Turning a knob on a damper's lower end must lift a push rod inside the shaft. This part links the two. Depths are from the face under the knob.

- Housing: 13 mm bore to 18.5 mm depth, then 8 mm bore to 24 mm.
- Rod: 6.35 mm, flat end, square to the bore at 14 mm depth. Its end is 5.25 mm from the bore's axis at mid setting.
- Turn: 72° each way; rod travel at least 1.9 mm in all.
- Oil pushes the rod down with up to 222 N, and the setting must not creep.
- Retained by a 3 mm cross pin at 6.5 mm depth, centred 6.7 mm off the axis.
- Knob: underside 0.3 mm above the face, with a slot 5 mm wide and 4 mm deep; held by an M2.5 screw.
- Seal: O-ring 10.5 x 1.5 against mud and water.
- 1,500 a year.

An eccentric does this in one piece. A 10.5 mm lobe set 1.1 mm off centre moves the rod 2 x 1.1 x sin 72° = 2.1 mm. Its far side reaches 6.35 mm from the axis, so it still passes through the 13 mm bore.

The rod's 222 N on a 1.1 mm arm turns the cam with at most 0.24 N m. Friction of 0.15 at lobe and journals resists with about 0.35 N m, so it should stay put; that is to be tested.

A 12.95 mm journal in front and a 7.95 mm tail behind support the lobe on both sides. The O-ring's groove lies 2.2 mm deep, outside the pin's groove, so water is stopped first. The pin's groove is 3.15 mm wide and leaves 0.15 mm of end play.

Two flats, 4.95 mm apart, drive the knob, and the end is tapped M2.5. I turn it from 303 stainless, with the lobe on an offset centre.

The part in CadQuery (millimetres):

```python
"""Cam."""

from math import radians, tan
import cadquery as cq

RUN = 0.05
GLAND_W, GLAND_DEPTH = {1.5: 2, 2: 2.65, 2.5: 3.15, 3: 4.15}, 0.8  # O-ring grooves: width by cord, depth in cords
KNOB_GAP = 0.3
KNOB_SCREW_D, KNOB_SCREW_PITCH = 2.5, 0.45
KNOB_TAP = 5.5
CAM_D, CAM_L, CAM_NECK_D, CAM_NECK_W = 13, 10, 10, 3.15  # journal, grooved for the cross pin
CAM_SEAL_Y, CAM_NECK_Y = 2.2, 6.5  # below the housing's face under the knob; the O-ring keeps the weather out
LOBE_D, LOBE_L, THROW, TAIL_D, TAIL_L = 10.5, 8, 1.1, 8, 5  # self-locking eccentric and second journal
TANG_D = 8
TANG_W = 5
TANG_H = 4


def groove(d, z, width):
    """A groove around the journal, centred at z, down to diameter d."""
    return cq.Workplane(origin=(0, 0, z - width / 2)).circle(CAM_D).circle(d / 2).extrude(width)


def tapped(d, pitch, depth, z, point=118):
    """A threaded hole down from z, with its core drilled two pitches deeper."""
    core_r = (d - pitch) / 2
    core_depth = depth + 2 * pitch
    tip = core_depth + core_r / tan(radians(point / 2))
    return (
        cq.Workplane("XZ", origin=(0, 0, z))
        .polyline([(0, 0), (d / 2, 0), (d / 2, -depth), (core_r, -depth), (core_r, -core_depth), (0, -tip)])
        .close()
        .revolve(360, (0, 0, 0), (0, 1, 0))
    )


top = KNOB_GAP + TANG_H - 0.2

# Journal and tang
cam = (
    cq.Workplane(origin=(0, 0, -CAM_L))
    .circle((CAM_D - RUN) / 2)
    .extrude(CAM_L + KNOB_GAP)
    .faces(">Z")
    .workplane()
    .circle(TANG_D / 2)
    .extrude(top - KNOB_GAP)
    .faces(">Z")
    .edges()
    .chamfer(0.3)
)
cam = cam.cut(groove(CAM_NECK_D, -CAM_NECK_Y, CAM_NECK_W))
cam = cam.cut(groove(CAM_D - 2 * GLAND_DEPTH * 1.5, -CAM_SEAL_Y, GLAND_W[1.5]))
cam = cam.cut(tapped(KNOB_SCREW_D, KNOB_SCREW_PITCH, KNOB_TAP, top))

# Eccentric and second journal
lobe = cq.Workplane(origin=(-THROW, 0, -CAM_L - LOBE_L)).circle(LOBE_D / 2).extrude(LOBE_L)
tail = cq.Workplane(origin=(0, 0, -CAM_L - LOBE_L - TAIL_L)).circle((TAIL_D - RUN) / 2).extrude(TAIL_L)
cam = cam.union(lobe).union(tail)

# Flats of the tang
flats = (
    cq.Workplane(origin=(0, 0, KNOB_GAP))
    .pushPoints([(side * (TANG_W - RUN / 2), 0) for side in (1, -1)])
    .rect(TANG_W, CAM_D)
    .extrude(TANG_H)
)

result = cam.cut(flats)
```
